Behind a robot's rear plate sits a servo motor that is sometimes withdrawn through a window. The window needs a cover that keeps fingers and dust out.

Positions are from the plate's centre line and lower edge:
- window 66 wide, from 21 to 93 up;
- M4 threads in the plate, 40 either side, 30 and 84 up;
- the motor's end stays 3 inside the plate's outer face;
- screw heads to avoid: 5.5 across at 40 either side and 98 up; 10 across at 57 either side, 23 and 73 up.

It carries no load beyond a knock in transport. Depot staff remove it with a screwdriver. 300 a year.

The motor ends inside the plate, so a flat cover is enough and nothing needs bending. I laser cut it from 1.5 mm DC01 steel and powder coat it.

It is 94 wide and runs from 17 to 94.5 up. The width overlaps the window by 14 mm each side, which gives room for the screws at 40, and stays 5 mm clear of the large heads. The top edge is the tight one: it covers the window by 1.5 mm and passes 0.75 mm below the small heads. At the bottom the overlap is 4 mm.

The four holes are 4.8 for M4, a little wide, so the coat and the drilled threads' scatter don't matter. The corners are rounded by 3, because the cover is handled.

CAD program (CadQuery, mm):

```python
"""Motor hatch."""

import cadquery as cq

SHEET = 1.5
HATCH_SCREWS = [(x, y) for x in (-40, 40) for y in (30, 84)]

hatch = (
    cq.Workplane("XY")
    .box(94, 94.5 - 17, SHEET, centered=(True, False, False))
    .translate((0, 17, 0))
    .edges("|Z")
    .fillet(3)
)
hatch = hatch.cut(
    cq.Workplane("XY").pushPoints(HATCH_SCREWS).circle(4.8 / 2).extrude(SHEET)
)

result = hatch
```
